A pipe stand has five legs, equally spaced, that join its upright tube to the sockets of its casters.

Datum: the tube's axis, and a level plane at the leg's underside.
- Upright tube: 42.4 mm outside, at 0.
- Socket: upright round tube, 44.45 mm outside, centred at 355.6 mm. It runs from 27 mm below the datum plane to 87 mm above.
- A 25.4 mm square hollow brace lands on the leg's top at 45°, its axis 283 mm out. Its closed hollow needs a vent through the leg.
- Caster load: 5.2 kN upward, acting 61 mm beyond the socket's centre, or 6.3 kN acting 61 mm inside it. The brace also puts 7.9 kN of pull into the leg.
- Caster brakes swing below, so nothing may hang under the plane.
- All joints are permanent. 5,000 needed a year.

Bending in the upright plane governs, so I stand a rectangular tube on edge: 25.4 × 76.2 mm with a 3 mm wall, in S355. It is as wide as the brace, so their side walls line up.

The worst section is at the brace's foot, where the vent passes. There 5.2 kN × 134 mm gives 0.70 kN·m, or about 100 MPa. The brace's pull brings it to just under 120 MPa.

The tube is sawn to length, and a saddle is milled at each end to fit its round neighbour. Five legs crowd the upright tube: neighbouring sides meet 17.5 mm out along the leg, while full saddle tips would reach 17.0 mm and collide. The saw cut at 18 mm blunts the tips and leaves a small gap for the weld.

A 10 mm hole goes through top and bottom walls 283 mm out. It vents both the leg and the brace during welding.

The model, in FreeCAD:

```python
"""Leg. Along +x from the stand's axis, its underside on z = 0."""

import FreeCAD as App
import Part
from FreeCAD import Vector

INCH = 25.4
LEG_REACH = 14 * INCH
TUBE_D = 42.4
LEG_W = INCH
LEG_H = 3 * INCH
LEG_R = 6
LEG_WALL = 3  # legs and braces
SOCKET_D = 1.75 * INCH
SADDLE_IN, SADDLE_OUT = 18, LEG_REACH - 19  # saw cuts: they leave a land on each saddle's horns
BRACE_FOOT = 283
VENT_D = 10  # through the leg, under the brace's foot: vents both in welding


def rounded_bar(width, height, z, radius):
    bar = Part.makeBox(
        SADDLE_OUT - SADDLE_IN, width, height, Vector(SADDLE_IN, -width / 2, z)
    )
    long_edges = [e for e in bar.Edges if abs(e.Vertexes[0].X - e.Vertexes[1].X) > 1]
    return bar.makeFillet(radius, long_edges)


bore = rounded_bar(
    LEG_W - 2 * LEG_WALL, LEG_H - 2 * LEG_WALL, LEG_WALL, LEG_R - LEG_WALL
)

# the tube's seam is turned away from the leg, to keep the saddle in one face
tube = Part.makeCylinder(TUBE_D / 2, LEG_H).rotated(Vector(0, 0, 0), Vector(0, 0, 1), 180)
socket = Part.makeCylinder(SOCKET_D / 2, LEG_H, Vector(LEG_REACH, 0, 0))
vent = Part.makeCylinder(VENT_D / 2, LEG_H, Vector(BRACE_FOOT, 0, 0))

leg = rounded_bar(LEG_W, LEG_H, 0, LEG_R).cut(bore)
for hole in (tube, socket, vent):
    leg = leg.cut(hole)

result = leg
Part.show(result)
```
